Four M5 screws clamp the printed nylon knuckle of a rover's suspension beam to a metal lever, and one of these parts surrounds each screw. The screws stand 20 mm fore and aft and 19 mm up and down from the pivot's axis. The knuckle is 48 mm thick at the screws, with a metal plate on its outer side. The lever on its inner side is 6 mm thick, with 7 mm reamed holes, and a steel flange lies behind it. The part must keep the clamping force off the nylon, which creeps, and pass the beam's torque of 146 N m to the lever. Each rover has eight, so eight a year.

Nylon under a tight screw slowly gives way, so a metal tube as long as the knuckle is thick, 48 mm, takes the clamping force from plate to lever. It is 10 mm outside and bored 5.2 mm for the screw, and is bonded into the nylon.

At the lever's end it steps down to a nose of 7.02 mm, a light press in the reamed hole. The noses act as dowels, so the torque does not depend on friction. With the screws 27.6 mm from the axis, each carries 146 / (4 × 0.0276) = 1.3 kN. The nose's wall is only 0.9 mm, and the shear comes to 76 MPa, so I choose 7075-T6.

The nose is 5 mm long in a 6 mm lever, so the shoulder seats before the tip can reach the flange. It is turned from bar.

The model, in FreeCAD:

```python
"""Knuckle sleeve."""

import FreeCAD as App
import Part
from FreeCAD import Vector

PRESS = 0.02  # interference of bearing seats and dowels
KNUCKLE_T = 48
KNUCKLE_SLEEVE = (10, 5.2)
SLEEVE_NOSE = (7, 5)


def turned(*corners):
    """Revolves an outline of (diameter, z) or (diameter, z, chamfer) about Z."""
    points, outline = [Vector(c[0] / 2, 0, c[1]) for c in corners], []
    for k, (corner, p) in enumerate(zip(corners, points)):
        neighbours = points[k - 1], points[(k + 1) % len(points)]
        outline += [p + (q - p).normalize() * corner[2] for q in neighbours] if len(corner) > 2 else [p]
    half = Part.Face(Part.makePolygon(outline + outline[:1]))
    return half.revolve(Vector(0, 0, 0), Vector(0, 0, 1), 360)


def make_knuckle_sleeve():
    """Bonded in the nylon, it takes the screw's clamping load; its nose dowels the knuckle to the lever."""
    (outside, bore), (nose, length) = KNUCKLE_SLEEVE, SLEEVE_NOSE
    return turned((bore, -length), (nose + PRESS, -length, 0.3), (nose + PRESS, 0), (outside, 0), (outside, KNUCKLE_T, 0.3), (bore, KNUCKLE_T))


result = make_knuckle_sleeve()
Part.show(result)
```
